A worm reducer with a flanged motor stands on a flat base plate in a parts feeder, and the motor is too big to fit. Its flange is 165 mm across and overlaps the plate's edge, with its axis only 43.5 mm above the reducer's lower face. Design what raises the reducer, with at least 5 mm of air under the flange.

- **Reducer's lower face:** a spigot 70 mm across and 2.5 mm high, and four M8 threads on an 85 mm circle.
- **Base plate:** four countersunk holes for M8 on the same circle.
- **Inside:** the output shaft ends 18.5 mm below the reducer's face. A clamp collar of 45 mm sits on it, from 2.5 to 17.5 mm below that face. A fitter must reach its screw with a key from the side while everything is bolted up.

The gearmotor weighs 14 kg. The drive slips at 70 N m, when the chain pulls sideways with 660 N, 175 mm above the reducer's lower face. Dry hall; 60 a year.

The motor's flange sets the height. It reaches 82.5 - 43.5 = 39 mm below the reducer's face, so a spacer of 44.5 mm leaves 5.5 mm of air.

A ring suits this best, because the shaft's end and its collar need the middle. I turn it from aluminium 6061 tube. The bore of 70.1 mm centres the reducer on its spigot and leaves 12.5 mm round the collar. With 110 mm outside, 8 mm of wall remains beyond each screw hole.

Four 9 mm holes run right through, so that long M8 screws clamp plate, spacer and reducer together. The chain's pull tips the stack with 660 x 0.22 = 145 N m. Over screws 60 mm apart that is 2.4 kN on a pair.

For the key, a window is milled through both sides at the top, 42 mm wide and 22 mm deep. It reaches 4.5 mm below the collar, and ends 4.5 mm short of the screw holes on each side.

The model, in CadQuery:

```python
"""Reducer spacer. It stands on the base plate at z = 0, and the reducer's lower face lies on its top, at z = RISE.
Its window admits a key to the collar under the reducer. With that slack, the output shaft is drawn up out of the reducer."""

import cadquery as cq

ARM_TOP = 840
WORM_Z = 940
MOUNT_T = 12
MOUNT_TOP = ARM_TOP + MOUNT_T
WORM_FACE = 43.5
WORM_SPIGOT = 70
WORM_CIRCLE = 85
CLEAR = {4: 4.5, 5: 5.5, 6: 6.6, 8: 9, 10: 11, 12: 13.5, 16: 17.5, 20: 22}

RISE = WORM_Z - WORM_FACE - MOUNT_TOP
RISE_WINDOW_W, RISE_WINDOW_H = 42, 22

window = (
    cq.Workplane("XY", origin=(0, 0, RISE - RISE_WINDOW_H))
    .box(RISE_WINDOW_W, 2 * WORM_CIRCLE, RISE_WINDOW_H, centered=(True, True, False))
)
holes = cq.Workplane("XY").polarArray(WORM_CIRCLE / 2, 45, 360, 4).circle(CLEAR[8] / 2).extrude(RISE)

spacer = (
    cq.Workplane("XY")
    .circle(110 / 2)
    .circle((WORM_SPIGOT + 0.1) / 2)
    .extrude(RISE)
    .edges("%CIRCLE")
    .chamfer(0.5)
    .cut(window)
    .cut(holes)
)

result = spacer
```
